The shaft joins a propeller motor's rotor to two ball bearings in its fixed base.

Heights are from the motor's mounting face.
- Bearings 5 × 11 × 5 at 1 to 6 and 20 to 25 mm. The rotor must lift out by hand once its retainer is off.
- Retainer: a 7 mm washer and M3 × 5 screw under the lower bearing's inner ring.
- An O-ring of 1 mm cord lies on the upper inner ring, which is 6.9 mm across. The shaft squeezes it by 0.2 mm.
- The rotor hub is 11 mm across, aluminium, with a 5.5 mm bore from 26.7 to 31 mm. It must not slip at 0.6 N m.
- The propeller sits at 31 mm: 5 mm bore, hub 5 to 8 mm thick. An M5 locknut needs thread to 6.3 mm above the hub.
- Lift 40 N; 14,000 rpm; open to dust.
- 1,600 a year.

Bearing fit and wear decide this shaft. I turn it from 420 stainless, harden it, then grind the journal and hub seat. The steel resists rust in an open motor.

The journal is 4.99 mm, a push fit that lets the rotor lift out. Its end lies flush with the lower bearing at 1 mm, so the washer bridges both. An M3 thread 5.5 mm deep takes the retaining screw.

A 6.8 mm collar starts at 25.8 mm, which squeezes the O-ring by 0.2 mm, and the hub rests on its top. The seat above is 5.53 mm, 0.03 mm over the hub's bore. It holds roughly 0.12 × 170 MPa × π × 5.5² × 3.7 / 2 = 3.6 N m.

The 5 mm end, for the M5 thread, runs to 46.5 mm. With an 8 mm hub the locknut's insert ends at 45.3 mm, still on full diameter.

CAD program (build123d, mm):

```python
"""Motor shaft."""

from build123d import *

M3_TAP_DRILL = 2.5
TUBE_TOP = 25
BEARING_W = 5
BEARING_Z = (1, TUBE_TOP - BEARING_W)
BELL_FLOOR = 26.7
BELL_BORE = 5.5
SEAT_Z = 31
SHAFT_D = 5
SHAFT_TOP = 46.5
COLLAR_D = 6.8
SHAFT_TAPPED, SHAFT_DRILLED, SHAFT_PIP = 5.5, 7.5, (2, 3)
SHAFT_PRESS = 0.03
LEAD_IN = 0.3
JOURNAL_D, SHAFT_END = SHAFT_D - 0.01, BEARING_Z[0]  # a push fit: with the end screw out, the rotor lifts from its bearings
CORD_D, CORD_SQUEEZE = 1, 0.2  # an O-ring under the shaft's collar preloads both bearings with about 20 N
COLLAR_Z = TUBE_TOP + CORD_D - CORD_SQUEEZE
BASE = (Align.CENTER, Align.CENTER, Align.MIN)
HANG = (Align.CENTER, Align.CENTER, Align.MAX)


def turned(profile):
    """A solid of revolution about Z, from its half section (r, z)."""
    with BuildPart(mode=Mode.PRIVATE) as solid:
        with BuildSketch(Plane.XZ):
            Polygon(*profile, align=None)
        revolve(axis=Axis.Z)
    return solid.part


r, journal, seat, z, c = SHAFT_D / 2, JOURNAL_D / 2, (BELL_BORE + SHAFT_PRESS) / 2, SHAFT_END, LEAD_IN
with BuildPart() as shaft:
    add(turned([(0, z), (journal - c, z), (journal, z + c), (journal, COLLAR_Z), (COLLAR_D / 2, COLLAR_Z), (COLLAR_D / 2, BELL_FLOOR), (seat, BELL_FLOOR),
                (seat, SEAT_Z - 2 * c), (r, SEAT_Z - c), (r, SHAFT_TOP - 2 * c), (r - 2 * c, SHAFT_TOP), (0, SHAFT_TOP)]))
    with Locations((0, 0, z)):  # for the end screw
        Cylinder(M3_TAP_DRILL / 2, SHAFT_DRILLED, align=BASE, mode=Mode.SUBTRACT)
        Cylinder(3 / 2, SHAFT_TAPPED, align=BASE, mode=Mode.SUBTRACT)
    with Locations((0, 0, SHAFT_TOP)):
        Cylinder(SHAFT_PIP[0] / 2, SHAFT_PIP[1], align=HANG, mode=Mode.SUBTRACT)

result = shaft.part
```
